A white post carries a prosthetic hand above a display base. Heights count from the post's top.

- The hand's wrist is a 31.9 mm cylinder that ends in a flat steel flange, 31 mm across, to be seated 7 mm deep. An M12 stud with the leads in its bore reaches 20 mm further down, and takes a 24 mm washer, a wave washer and a nut at 4 N m.
- The flange has a 4.1 mm hole at radius 11.5, 320° anticlockwise from the thumb's side as seen from above, to fix where the palm faces.
- A soft glove's cuff, 53 mm in bore, must cling to the outside.
- Below, two M4 screws reach 9 mm into the post, 21.5 mm in front of and behind its axis. Two lead plugs, 14 mm long, stand on the base inside it.
- On some hands one lead arrives from outside, with bare contacts, and must not be pulled from its plug.
- A 50 N knock lands 134 mm above the top. 100 are needed a year.

The part is round apart from a few holes, so it is turned, from white acetal that needs no paint. The outside is 54 mm, which stretches the cuff by 1 mm.

A 32 mm seat, 7 mm deep, takes the wrist. Under it an 8 mm web carries the nut. At 4 N m the nut pulls 4 / (0.2 × 0.012) = 1.7 kN, which is 5 MPa under the washer; the wave washer follows as the plastic creeps. A 4 mm dowel pressed into the web turns the palm the right way.

The height is 52 mm. Below the web that leaves 37 mm: 12 for the stud's end, 14 for the plugs and 11 for the leads to bend. The 11 mm wall has room for the M4 threads. The knock puts 50 × 186 = 9.3 N m on the foot, or about 190 N on the far screw.

A 5 mm port lets the outside lead in, and two 3 mm holes take a cable tie that binds it to the wall.

CAD program (build123d, mm):

```python
"""Stand."""

from build123d import *

LOW = (Align.CENTER, Align.CENTER, Align.MIN)
EDGE_BREAK = 0.5
M2 = 2
M4 = 4
M4_CORE = 3.3
STAND_SCREWS = [(0, -21.5), (0, 21.5)]
STAND_D, STAND_H, STAND_EDGE = 54, 52, 2
SEAT_D, SEAT_DEPTH, SEAT_CHAMFER = 32, 7, 2
STAND_BORE, STAND_WEB, STUD_HOLE, STAND_THREAD, STAND_DRILLED = 32, 8, 12.5, 11, 14
PORT_D, PORT_SINK, PORT_Z, PORT_TURN = 5, 7, -29, 15  # lets in the lead from outside before its plug's housing goes on; hands without that lead get the same post
STAND_TIE_TURN, STAND_TIE_Z, TIE_HOLE, TIE_HOLE_PITCH = 75, -36, 3, 6  # a cable tie through two holes binds that lead to the wall
STEM_BOLT_R = 11.5
DOWEL_D = 4
DOWEL_TURN = 320
DOWEL_GRIP = 0.05
PORT = Plane(Rot(Z=PORT_TURN) * Pos(STAND_D / 2, 0, PORT_Z) * Rot(Y=90))
STAND_TIE = Rot(Z=STAND_TIE_TURN) * Pos(Z=STAND_TIE_Z)
TIE_HOLES = [Plane(STAND_TIE * Pos(STAND_D / 2, 0, side * TIE_HOLE_PITCH / 2) * Rot(Y=90)) for side in (-1, 1)]
WEB_Z = -SEAT_DEPTH - STAND_WEB
DOWEL_AT = Vector(STEM_BOLT_R, 0).rotate(Axis.Z, DOWEL_TURN)


def bore(on, d, z0, z1, mode=Mode.SUBTRACT):
    """A round hole, or a boss, along a plane's normal."""
    with Locations(on.offset(min(z0, z1))):
        Cylinder(d / 2, abs(z1 - z0), align=LOW, mode=mode)


def sink(on, d, small, slope=0.5):
    """A 90 degree countersink or lead-in under a plane, or with a flatter slope a drill's point."""
    with Locations(on.offset((small - d) * slope)):
        Cone(small / 2, d / 2, (d - small) * slope, align=LOW, mode=Mode.SUBTRACT)


def turned(*outline):
    """A revolve about Z of (diameter, z) corners."""
    with BuildSketch(Plane.XZ) as half:
        Polygon(*[(d / 2, z) for d, z in outline], align=None)
    revolve(half.sketch, Axis.Z)


with BuildPart() as stand:
    turned((STAND_BORE, -STAND_H), (STAND_D, -STAND_H), (STAND_D, 0), (SEAT_D, 0), (SEAT_D, -SEAT_DEPTH), (STUD_HOLE, -SEAT_DEPTH), (STUD_HOLE, WEB_Z), (STAND_BORE, WEB_Z))
    fillet(stand.edges().group_by(Axis.Z)[-1].sort_by(SortBy.RADIUS)[-1], STAND_EDGE)
    chamfer(stand.edges().group_by(Axis.Z)[-1].sort_by(SortBy.RADIUS)[0], SEAT_CHAMFER)
    chamfer(stand.edges().group_by(Axis.Z)[0], EDGE_BREAK)
    for x, y in STAND_SCREWS:
        bore(Plane((x, y, -STAND_H)), M4, 0, STAND_THREAD)
        bore(Plane((x, y, -STAND_H)), M4_CORE, 0, STAND_DRILLED)
    bore(Plane(DOWEL_AT), DOWEL_D - DOWEL_GRIP, WEB_Z, -SEAT_DEPTH)
    bore(PORT, PORT_D, -STAND_D / 2, 1)
    sink(PORT, PORT_SINK, M2)
    for hole in TIE_HOLES:
        bore(hole, TIE_HOLE, -STAND_D / 2, 1)

result = stand.part
```
